What we need is the horizontal member that joins two legs of a cabinet stand, once at the front and once at the rear: 600 a year. The stand is 1,000 mm wide, and each leg has a solid steel head 28 mm square at its corner. The rail is to be welded between the heads, with its top at 243 mm from the floor and flush with theirs.

A strip under the case rests on the rail, starting 6 mm in from its outer face. Three small steel lugs are welded to its inner face, at the middle and 420 to each side.

Keep at least 200 mm free below. The case and its goods bring 500 N to each rail; assume that it may all act in the middle. The cabinet is carried up stairs, so weight counts. The stand is coated after welding.

Between the heads there are 944 mm, so 500 N in the middle gives 500 x 944 / 4 = 118 N m. I choose S235 square tube, 22 mm with a 1.5 mm wall. It weighs 0.9 kg; a solid bar of the same size would weigh 3.6.

The ends are closed by the welds, so the hot air needs a way out. A 4 mm vent in the middle of the underside does that, out of sight. It is also the weakest section. The modulus there is about 660 mm³, so the stress is 180 MPa against a yield of 235. That holds even with the whole load at one point.

The tube leaves 221 mm free below and gives the strip 14 mm of flat to rest on. Its ends are sawn square to butt on the heads. The 2 mm corner radius comes with the stock, so the piece needs only a saw and one drilled hole.

The model, in OpenSCAD:

```openscad
// Long rail. Square tube along x, with a weld vent underneath.

$fn = 96;

WIDTH = 1000;
LEG_NECK = 24;
BLEND_R = 4;
RAIL = 22;
RAIL_R = 2;
RAIL_WALL = 1.5;
VENT_D = 4;
LEG_HEAD = LEG_NECK + BLEND_R;
span = WIDTH;

length = span - 2 * LEG_HEAD;
bore = RAIL - 2 * RAIL_WALL;

module rounded_square(size, r) {
    offset(r = r)
        square(size - 2 * r, center = true);
}

module vent() {
    translate([0, 0, -RAIL])
        cylinder(h = RAIL, d = VENT_D);
}

module rail() {
    difference() {
        rotate([90, 0, 90])
            linear_extrude(height = length, center = true)
                difference() {
                    rounded_square(RAIL, RAIL_R);
                    rounded_square(bore, RAIL_R - RAIL_WALL);
                }
        vent();
    }
}

rail();
```
